Half the housing of a toy robot's drive module; an identical half, turned over about x, closes it. Datum: cube centre, x along the shaft, joint at z = 0.

- Gearmotor: x = -0.15 to 23.85, 10 mm wide in y, 12 in z; round can behind x = 14.85.
- Output stem: 8 mm journals from x = 25, 12 mm collar at x = 26.1 to 29.3. A rotating plate begins at x = 32. The wheel on that plate reaches back to x = 28.65 and leaves a square 29.2 mm wide open round the stem.
- 10 mm balls at (±14.5, ±14.5, -14.5), each touching a bought magnet (5 mm, 4 mm nose, 3 long) on the cube's diagonal.
- Octagonal faces: 19 mm flanges 1.25 to 2.25 mm inside x = -14.5 and y = ±14.5; one 17 mm across, 2.4 deep, below. From that one rise three 1.4 mm pegs, 7.6 mm from its middle at 22.5°, 112.5° and 247.5° from x, and a contact's tail, 2 mm wide, at x = -5.2, y = -1.4 to 3.4. Its button needs a stop after 0.75 mm.
- 1 mm board at the joint; ground ring at z = -11.1, 1.5 mm holes at (±10, 0), (0, 10), (2, -10), with fingers that press on the magnets' backs.
- Loads: 30 N mm tilting the stem, 10 N pulling it out.
- Moulds carry two slides at most.
- 40,000 a year.

The half must hold magnets, motor and stem in line, so I mould it in ABS round its four magnets, with 1.5 mm side walls.

The stem runs in two 8.2 mm half-bores, each in a 2 mm wall. Between them a 14.6 mm chamber takes the collar with 0.1 mm of play at each end, so the housing and not the gearbox takes the 10 N pull. The 17.6 mm neck stops at x = 31.4, which leaves 0.6 mm to the rotating plate.

Only two notched ribs touch the motor, one at the can and one at the gearbox front; both have lead-ins.

A hook and a slot close the end wall at x = -14.3, with one slide in the mould. They are far from the tilting load, so lugs beside the neck at y = ±10.4 take screws: one lug has a clearance hole, the other a pilot hole, and they swap when the twin is turned over.

Keyed grooves hold the side faces, a tray takes the lower one, and pegs are staked over the ring. They are moulded plain, 1.4 mm thick and 1.34 mm high, and melted only once the ring lies on them: their 2.2 mm heads can't pass the ring's 1.5 mm holes, and would be undercuts in the mould.

The part in FreeCAD (millimetres):

```python
"""Motor half."""

import math
import FreeCAD as App
import Part
from FreeCAD import Vector

PITCH = 29
GRID = PITCH / 2
BALL = 10
GAP = 0.2  # a module's face stands this far behind the grid plane
HALF = GRID - GAP
EDGE = 1.3  # radius of the outer edges
DRAFT = 0.6
TAPER = math.tan(math.radians(DRAFT))
SEAT = BALL / 2 + 0.1
MAGNET_D = 4
MAGNET_L = 3
MAGNET_STEP_D, MAGNET_NOSE = 5, 1.5  # behind its nose, a step of 7 mm2 bears on a collar of plastic 1.9 deep
BOSS = 7.3  # the block round a magnet, from the ball's centre
CHEEK, FINGER_WINDOW = 0.9, 3.7  # plastic behind the rim of a magnet takes the ball's blow; the middle lies bare for the ground finger
NEST_D, NEST_AT, NEST_TOP = 4, 3.7, 2.5  # in the mould a magnet clings in a steel nest under its nose
PIN_MARK_D, PIN_MARK_AT = 1, 3.6  # and a pin holds it down
WALL, FLOOR_T = 1.5, 1.6
ROOM = GAP + WALL
FLOOR = HALF - FLOOR_T
LATCH_AT = 11  # from the middle of a face
LATCH_H = 1.1
LATCH_EDGE = 5.9  # from the seam to the slot
HOOK_W, HOOK_T, BARB = 2.3, 1.05, 0.45
HOOK_FROM = LATCH_AT - HOOK_W / 2
LATCH_PLAY, SLOT_PLAY = 0.1, 0.2  # under a barb, and on each side of it
SLOT_DEPTH = ROOM + 0.1
PLAY = 0.15  # between mouldings that only locate each other
PILLAR_FROM, PILLAR_TO, PILLAR_REACH = 7.7, 10.3, 3.6  # pillars behind each side face: they back its flange and hold the board between them
KEY_PIN_AT, KEY_PIN_D, KEY_PIN_TOP = (6.9, 3.2), 1.2, 2  # pins that place the board while it still lies on its springs
KEY_POST_FROM, KEY_POST_REACH = 6.1, 4
LEAD_IN = 0.4
PEG_D, PEG_HEAD, PEG_HEAD_H, PEG_HOLE = 1.4, 2.2, 0.45, 1.5  # heat-staked pegs
OCTAGON = 17
FACE_PLAY = 0.1
FACE_BACK = 1.3
FLANGE = 19
FLANGE_FRONT = 1.25
GROOVE_FRONT, GROOVE_BACK, GROOVE_PLAY = 1.1, 2.36, 0.05  # at the seam; the draft closes the groove on the flange
FACE_KEY = (2.4, 0.8)  # notches in the flange, and a key in the groove
TRAY, TRAY_DEPTH, TRAY_T = 19.6, 2.4, 1  # a floor face goes in from outside and bears on a tray all round
TRAY_PEG, TRAY_PEG_ANGLES = 7.6, (22.5, 157.5, 292.5)  # its three pegs fit one way only
LEDGE = GRID - TRAY_DEPTH - TRAY_T  # the ground strips lie this far below the seam
STRIP = 0.2
DOME_PAD = 5.8
BUTTON_STOP = 0.75  # a floor button's travel to the stop in its tray
FLOOR_TAIL_W, FLOOR_TAIL_ROOT, FLOOR_TAIL_REACH = 2, (-1.4, 5.2), 4.8  # it stays inside the ground ring's window
RING_PEG = 10
RING_EAR = 2.8
RING_KEY = 2  # one peg stands off the middle, so that the ring fits one way only
BOARD_T = 1
BOARD_ROOM = BOARD_T + 0.1  # between the pillars of two halves: they latch over the thickest board of a lot, and the contacts keep it still
PLATE = 7.4
EAVE, CROWN, CROWN_SLOPE, CROWN_ARM = 8.2, 11.5, 0.66, 6.5
CROWN_WALL = 2
NECK_D = 17.6
PLATE_FACE = GRID + PITCH
NECK_END = PLATE_FACE - CROWN - 0.6
LUG_X, LUG_Y, LUG_D, LUG_H = 28.3, 10.4, 5.4, 5
SCREW_D = 1.7
SCREW_HEAD = 3.2
SCREW_GRIP = 3.4
JOURNAL = 8
JOURNAL_PLAY = 0.2
MOTOR_FRONT = GRID + CROWN - CROWN_WALL - PLAY
MOTOR_W = 12
MOTOR_H = 10
MOTOR_GEARS = 9
SIGNS = (1, -1)
X, Y, Z = Vector(1, 0, 0), Vector(0, 1, 0), Vector(0, 0, 1)


def wall(x, y, turn):
    """The middle of a side face, on the grid plane: x runs along the face, y into the module."""
    return App.Placement(Vector(x, y, 0), App.Rotation(Z, turn))


def floor_face(x):
    """The middle of the lower face, on the grid plane, turned so that its contact's tail rises behind the motor."""
    return App.Placement(Vector(x, 0, -GRID), App.Rotation(Z, 90) * App.Rotation(Y, 180))


def polar(radius, angle):
    return radius * math.cos(math.radians(angle)), radius * math.sin(math.radians(angle))


def inward(x, y, sx, sy):
    """A ball at a half shell's floor, and the cube diagonal on which its magnet lies."""
    return Vector(x, y, -GRID), Vector(sx, sy, 1).normalize()


CUBE_WALLS = {"+y": wall(0, GRID, 180), "-x": wall(-GRID, 0, 270), "-y": wall(0, -GRID, 0)}
MOTOR_WALLS = [CUBE_WALLS[name] for name in ("+y", "-y", "-x")]
CUBE_KEYS = [CUBE_WALLS["+y"], CUBE_WALLS["-x"]]  # the walls that have a key pin
BEHIND_FACE = App.Placement(Vector(0, 0, -FACE_BACK), App.Rotation(Y, 180))  # where a contact lies on its face
CUBE_MAGNETS = [inward(sx * GRID, sy * GRID, -sx, -sy) for sx in SIGNS for sy in SIGNS]
RING_PEGS = [(RING_PEG, 0), (0, RING_PEG), (-RING_PEG, 0), (RING_KEY, -RING_PEG)]
TRAY_PEGS = [polar(TRAY_PEG, angle) for angle in TRAY_PEG_ANGLES]


def place(at, shape):
    return shape.transformed(at.toMatrix())


def prism(points, along):
    """A polygon, extruded."""
    return Part.Face(Part.makePolygon(points + points[:1])).extrude(along)


def below(shape, point, normal):
    """What lies behind a plane whose normal points away from it."""
    space = Part.makeBox(200, 200, 100, Vector(-100, -100, -100))
    return shape.common(place(App.Placement(point, App.Rotation(Z, normal)), space))


def octagon(across, z, height):
    radius = across / 2 / math.cos(math.pi / 8)
    return prism([Vector(*polar(radius, 22.5 + 45 * i), z) for i in range(8)], Vector(0, 0, height))


def block(x0, x1, y0, y1, z0, z1):
    """A block that narrows from z0 to z1."""
    x0, x1 = sorted((x0, x1))
    y0, y1 = sorted((y0, y1))
    taper = abs(z1 - z0) * TAPER
    low, high = (0, taper) if z1 > z0 else (taper, 0)
    # a wedge narrows along y, so it is drawn lying down
    wedge = Part.makeWedge(x0 + low, min(z0, z1), -y1 + low, -y1 + high, x0 + high,
                           x1 - low, max(z0, z1), -y0 - low, -y0 - high, x1 - high)
    return wedge.rotated(Vector(0, 0, 0), X, 90)


def trough(diameter, x0, x1):
    """The lower half of a cylinder along x, with drafted ends."""
    cylinder = Part.makeCylinder(diameter / 2, x1 - x0 + 2, Vector(x0 - 1, 0, 0), X)
    return cylinder.common(block(x0, x1, -diameter, diameter, 0, -diameter))


def rounded(x0, x1, y, radius, z):
    """A rectangle with rounded corners, from -y to y."""
    corners = [(x1 - radius, y - radius), (x0 + radius, y - radius), (x0 + radius, radius - y), (x1 - radius, radius - y)]
    arcs = [Part.makeCircle(radius, Vector(cx, cy, z), Z, 90 * i, 90 * i + 90) for i, (cx, cy) in enumerate(corners)]
    edges = []
    for arc, following in zip(arcs, arcs[1:] + arcs[:1]):
        edges += [arc, Part.makeLine(arc.Vertexes[-1].Point, following.Vertexes[0].Point)]
    return Part.Wire(edges)


def tub(x0, x1, inset=0):
    """The body of a half shell between two grid planes; with an inset, the room inside it."""
    left, right, side = x0 + GAP + inset, x1 - GAP - inset, HALF - inset
    radius = 0.5 if inset else EDGE + 0.3
    depth = HALF - inset * FLOOR_T / WALL
    taper = depth * TAPER
    seam = rounded(left, right, side, radius, 0)
    bottom = rounded(left + taper, right - taper, side - taper, radius - taper, -depth)
    part = Part.makeLoft([seam, bottom], True, True)
    if not inset:
        part = part.makeFillet(EDGE, [e for e in part.Edges if e.CenterOfMass.z < -depth + 0.01])
    return part


def crowned(x0, x1, inset=0):
    """A tub that runs on past the grid plane x1 and ends in the cross-shaped crown."""
    slant = math.hypot(1, CROWN_SLOPE)
    top = x1 + CROWN - inset * CROWN_WALL / WALL
    eave = x1 + EAVE - inset * slant
    part = tub(x0, x1 + PITCH, inset)
    part = below(part, Vector(top, 0, 0), Vector(1, 0, -TAPER))
    for side in SIGNS:
        part = below(part, Vector(eave, side * HALF, 0), Vector(1, side * CROWN_SLOPE, -TAPER * slant))
    part = below(part, Vector(eave, 0, -HALF), Vector(1, 0, -CROWN_SLOPE))
    arm = CROWN_ARM - inset
    for side in SIGNS:
        part = part.cut(block(x1 + PLATE - inset - 0.1, x1 + PITCH, side * (arm - 0.1), side * PITCH, -GRID - 1, -arm))
    return part


def magnet_side():
    """A magnet's outline from its back to its face, as radius and height."""
    nose, step = MAGNET_D / 2, MAGNET_STEP_D / 2
    return (0, MAGNET_L), (step, MAGNET_L), (step, MAGNET_NOSE), (nose, MAGNET_NOSE), (nose, 0)


def ball_seat():
    """The hollow for a ball whose highest point is the origin, flat where the magnet shows, and the magnet's own room."""
    flat = MAGNET_D / 2 + 0.15
    blend = math.atan2(flat, BALL / 2) + math.acos(SEAT / math.hypot(flat, BALL / 2))
    tangent = (SEAT * math.sin(blend), SEAT * math.cos(blend) - BALL / 2)
    outline = [(0, -BALL / 2 - SEAT), *magnet_side(), (flat, 0), tangent]
    points = [Vector(x, 0, z) for x, z in outline]
    arc = Part.Arc(points[-1], Vector(SEAT, 0, -BALL / 2), points[0]).toShape()
    profile = Part.Wire(Part.makePolygon(points).Edges + [arc])
    return Part.Face(profile).revolve(Vector(0, 0, 0), Z, 360)


def holding_pin(ball, way):
    """The mould's pin that comes down on the rim of a magnet."""
    mark = Vector(math.copysign(PIN_MARK_AT, way.x), math.copysign(PIN_MARK_AT, way.y), BALL / 2)
    return Part.makeCylinder(PIN_MARK_D / 2, MAGNET_L, ball + mark)


def cut_seats(part, magnets):
    """The seat, the magnet's room, and the marks of the nest and the pin that hold the magnet in the mould."""
    for ball, way in magnets:
        outside = Vector(way.x, way.y, -2 * way.z).normalize()
        turn = App.Rotation(outside, way.cross(outside), way, "ZXY")
        part = part.cut(place(App.Placement(ball + way * (BALL / 2), turn), ball_seat()))
        nest = ball + Vector(way.x, way.y, 0).normalize() * NEST_AT
        part = part.cut(Part.makeCylinder(NEST_D / 2, NEST_TOP, nest))
        part = part.cut(holding_pin(ball, way))
    return part


def magnet_boss(ball, way):
    """The block that holds a magnet, with a window through which the ground finger reaches its back."""
    sx, sy = math.copysign(1, way.x), math.copysign(1, way.y)
    boss = block(ball.x - BOSS, ball.x + BOSS, ball.y - BOSS, ball.y + BOSS, ball.z, ball.z + BOSS)
    boss = below(boss, ball + way * (BALL / 2 + MAGNET_L + CHEEK), way)
    across = Vector(0, way.y, way.z).normalize()
    boss = below(boss, ball + across * (BOSS + WALL), across)
    beside = Vector(-way.x, way.y, way.z)
    boss = below(boss, ball + beside * (BALL / 2 + WALL + 0.2), beside)
    window = block(ball.x + sx * FINGER_WINDOW, ball.x + sx * GRID, ball.y + sy * FINGER_WINDOW, ball.y + sy * GRID, ball.z + BOSS + 1, ball.z)
    return boss.cut(below(window, ball + way * (BALL / 2 + MAGNET_L), way * -1))


def cut_room(part, room, magnets):
    for magnet in magnets:
        room = room.cut(magnet_boss(*magnet))
    return part.cut(room)


def half_octagon(flat, depth):
    """The lower half of an octagon in a wall, from the grid plane inward."""
    side = flat * math.tan(math.pi / 8)
    half = [(flat + side * TAPER, 0), (flat, -side), (side, -flat)]
    points = [Vector(-x, 0, z) for x, z in half] + [Vector(x, 0, z) for x, z in half[::-1]]
    return prism(points, Vector(0, depth, 0))


def face_notch():
    """Half of a face's opening in a wall, and behind it the groove for its flange, with a key and a lead-in."""
    flat, key = FLANGE / 2 + GROOVE_PLAY, FACE_KEY[0] / 2 - FACE_PLAY
    notch = half_octagon(flat, PILLAR_REACH)
    notch = notch.common(block(-GRID, GRID, GROOVE_FRONT, GROOVE_BACK, 0, -GRID))
    notch = notch.cut(block(-key, key, 0, PILLAR_REACH, -flat - 1, FACE_KEY[1] - FLANGE / 2 - FACE_PLAY))
    notch = notch.fuse(half_octagon(OCTAGON / 2 + FACE_PLAY, FLANGE_FRONT + 0.1))
    mouth = GROOVE_BACK + LEAD_IN - 0.1
    reach = flat - 0.05
    lead_in = [(ROOM, -BOARD_T / 2 - 3 * LEAD_IN), (mouth, -BOARD_T / 2), (ROOM, -BOARD_T / 2)]
    notch = notch.fuse(prism([Vector(-reach, y, z) for y, z in lead_in], Vector(2 * reach, 0, 0)))
    return notch.removeSplitter()


def hook():
    """The snap hook that reaches across the seam into the other half's slot; its root runs on into the next wall."""
    x0, x1, front, tip = HOOK_FROM, HOOK_FROM + HOOK_W, ROOM + 0.1, LATCH_EDGE + LATCH_H - 0.1
    catch = LATCH_EDGE + LATCH_PLAY
    root = block(x0 - 0.12, GRID - WALL + 0.2, WALL - 0.2, front + HOOK_T + 0.12, -GRID + BALL / 2, 0)
    arm = block(x0, x1, front, front + HOOK_T, 0, tip)
    barb = [(front - BARB, catch), (front + 0.2, catch), (front + 0.2, tip), (front - BARB, catch + 0.15)]
    barb = prism([Vector(x0 + 0.1, y, z) for y, z in barb], Vector(HOOK_W - 0.2, 0, 0))
    return root.fuse(arm).fuse(barb).removeSplitter()


def cut_faces(part, walls):
    for at in walls:
        part = part.cut(place(at, face_notch()))
    return part


def add_latches(part, walls):
    """A hook on each of those walls, and a slot for the other half's hook."""
    slot = Part.makeBox(HOOK_W + 2 * SLOT_PLAY, 2 * SLOT_DEPTH, LATCH_H,
                        Vector(-LATCH_AT - HOOK_W / 2 - SLOT_PLAY, -SLOT_DEPTH, -LATCH_EDGE - LATCH_H))
    for at in walls:
        part = part.fuse(place(at, hook())).cut(place(at, slot))
    return part


def post(x0, x1, reach=PILLAR_REACH, top=-BOARD_ROOM / 2):
    """A rib on a wall, from the floor up to the board."""
    return block(x0, x1, WALL - 0.2, reach, -FLOOR - 0.3, top)


def add_pillars(part, latched, plain=()):
    """A pillar behind each side of a face; beside a slot it leaves room for the other half's hook."""
    for walls, end in ((latched, HOOK_FROM - BARB), (plain, PILLAR_TO)):
        for at in walls:
            part = part.fuse(place(at, post(PILLAR_FROM, PILLAR_TO)))
            part = part.fuse(place(at, post(-end, -PILLAR_FROM)))
    return part.removeSplitter()


def add_key_posts(part, walls):
    for at in walls:
        part = part.fuse(place(at, post(KEY_POST_FROM, PILLAR_FROM + 0.3, KEY_POST_REACH)))
    return part.removeSplitter()


def add_key_pins(part, walls):
    pin = Part.makeCylinder(KEY_PIN_D / 2, BOARD_T + KEY_PIN_TOP, Vector(*KEY_PIN_AT, -BOARD_T))
    pin = pin.makeChamfer(0.3, [e for e in pin.Edges if e.CenterOfMass.z > KEY_PIN_TOP - 0.01])
    for at in walls:
        part = part.fuse(place(at, pin))
    return part


def peg(x, y, staked):
    """A peg as it is moulded, or melted down so that it fills its hole and has a head."""
    if staked:
        stem = Part.makeCylinder(PEG_HOLE / 2, STRIP, Vector(x, y, -LEDGE))
        return stem.fuse(Part.makeCylinder(PEG_HEAD / 2, PEG_HEAD_H, Vector(x, y, STRIP - LEDGE)))
    height = (STRIP * PEG_HOLE ** 2 + PEG_HEAD_H * PEG_HEAD ** 2) / PEG_D ** 2
    return Part.makeCylinder(PEG_D / 2, height, Vector(x, y, -LEDGE))


def add_pegs(part, points, staked):
    for x, y in points:
        part = part.fuse(peg(x, y, staked))
    return part


def add_floor_trays(part, centres, ring_pegs):
    """The tray for each floor face, with a slot for its tail, holes for its pegs and a stop behind its button; and the pads under the ring's ears."""
    bottom, height = -FLOOR - 0.3, FLOOR + 0.3 - LEDGE
    for x in centres:
        part = part.fuse(octagon(TRAY, bottom, height).translated(Vector(x, 0, 0)))
    for x, y in ring_pegs:
        part = part.fuse(Part.makeCylinder(RING_EAR / 2 + 0.2, height, Vector(x, y, bottom)))
    part = part.removeSplitter()

    (x, y), half = FLOOR_TAIL_ROOT, FLOOR_TAIL_W / 2 + 2 * PLAY
    pocket = octagon(OCTAGON + 2 * FACE_PLAY, -FACE_BACK, TRAY_DEPTH)
    pocket = pocket.fuse(Part.makeBox(FLOOR_TAIL_REACH + 0.6, 2 * half, TRAY_DEPTH + TRAY_T, Vector(x, y - half, 0)))
    for px, py in TRAY_PEGS:
        pocket = pocket.fuse(Part.makeCylinder(PEG_HOLE / 2, TRAY_DEPTH + TRAY_T, Vector(px, py, 0)))
    stop = Part.makeBox(DOME_PAD, 1.5, TRAY_T, Vector(-DOME_PAD / 2, -0.75, STRIP + BUTTON_STOP))
    pocket = pocket.cut(stop.rotated(Vector(0, 0, 0), Z, -30))  # along the line about which the button's pad tilts
    for x in centres:
        part = part.cut(place(floor_face(x) * BEHIND_FACE, pocket))
    return part


def motor_saddle(x0, x1, round_can):
    """A rib across the nose, notched for the motor's can or for its gearbox."""
    reach = HALF - 1 if round_can else MOTOR_H / 2 + WALL + 0.2
    saddle = block(x0, x1, -reach, reach, -FLOOR - 0.3, 0)
    saddle = saddle.common(crowned(-GRID, GRID, WALL / 2))
    notch = block(x0 - 1, x1 + 1, -MOTOR_H / 2 - PLAY, MOTOR_H / 2 + PLAY, 0, -MOTOR_W / 2 - PLAY)
    if round_can:
        notch = notch.common(trough(MOTOR_W + 2 * PLAY - 0.02, x0 - 2, x1 + 2))
    saddle = saddle.cut(notch)
    wide, deep = MOTOR_H / 2 + PLAY + LEAD_IN, 2 * LEAD_IN
    narrow = wide - deep / math.tan(math.radians(50))
    lead_in = [(-wide, 0), (-narrow, -deep), (narrow, -deep), (wide, 0)]
    return saddle.cut(prism([Vector(x0 - 1, y, z) for y, z in lead_in], Vector(x1 - x0 + 2, 0, 0)))


def screw_lugs():
    """Two round lugs and the plate that joins them to the crown."""
    taper = LUG_H * TAPER
    radius = LUG_D / 2
    lugs = block(GRID + CROWN - WALL, LUG_X + 1, -LUG_Y, LUG_Y, 0, -LUG_H)
    front = [(LUG_X, 0), (LUG_X + radius, 0), (LUG_X + radius - taper, -LUG_H), (LUG_X, -LUG_H)]
    lugs = lugs.fuse(prism([Vector(x, -LUG_Y, z) for x, z in front], Vector(0, 2 * LUG_Y, 0)))
    for side in SIGNS:
        lugs = lugs.fuse(Part.makeCone(radius - taper, radius, LUG_H, Vector(LUG_X, side * LUG_Y, -LUG_H)))
    return lugs.removeSplitter()


staked = False  # the pegs as moulded; True gives them as they are after assembly

gearbox_back = MOTOR_FRONT - MOTOR_GEARS
part = crowned(-GRID, GRID)
part = part.fuse(trough(NECK_D, GRID + CROWN - 1, NECK_END))
part = part.fuse(screw_lugs()).removeSplitter()  # screw lugs beside the neck
part = cut_room(part, crowned(-GRID, GRID, WALL), CUBE_MAGNETS)
relief = MOTOR_H / 2 + 2 * PLAY + 0.1  # only the saddles touch the gearbox
part = part.cut(block(gearbox_back, MOTOR_FRONT + PLAY - 0.05, -relief, relief, 0, -MOTOR_W / 2 - 2 * PLAY))
part = part.fuse(motor_saddle(gearbox_back - 1.6, gearbox_back - PLAY, True))
part = part.fuse(motor_saddle(MOTOR_FRONT - 1.5, MOTOR_FRONT + 0.6, False)).removeSplitter()
# two plain bearings for the stem, and between them the room for its collar, which takes the thrust both ways
part = part.cut(trough(JOURNAL + JOURNAL_PLAY, MOTOR_FRONT - 0.5, NECK_END + 1))
part = part.cut(trough(NECK_D - 2 * WALL, GRID + CROWN, NECK_END - CROWN_WALL))
part = part.cut(Part.makeCylinder(SCREW_D / 2 + 0.1, LUG_H, Vector(LUG_X, LUG_Y, -LUG_H)))
part = part.cut(Part.makeCylinder(SCREW_HEAD / 2 + 0.05, LUG_H - SCREW_GRIP, Vector(LUG_X, LUG_Y, -LUG_H)))
part = part.cut(Part.makeCylinder(0.4 * SCREW_D, LUG_H, Vector(LUG_X, -LUG_Y, -LUG_H)))
part = add_pillars(part, [CUBE_WALLS["-x"]], [CUBE_WALLS["+y"], CUBE_WALLS["-y"]])
part = add_key_posts(part, CUBE_KEYS)
part = add_latches(part, [CUBE_WALLS["-x"]])
part = cut_faces(part, MOTOR_WALLS)
part = add_key_pins(part, CUBE_KEYS)
part = add_floor_trays(part, [0], RING_PEGS)
part = add_pegs(part, RING_PEGS, staked)
part = cut_seats(part, CUBE_MAGNETS)

result = part.removeSplitter()
Part.show(result)
```
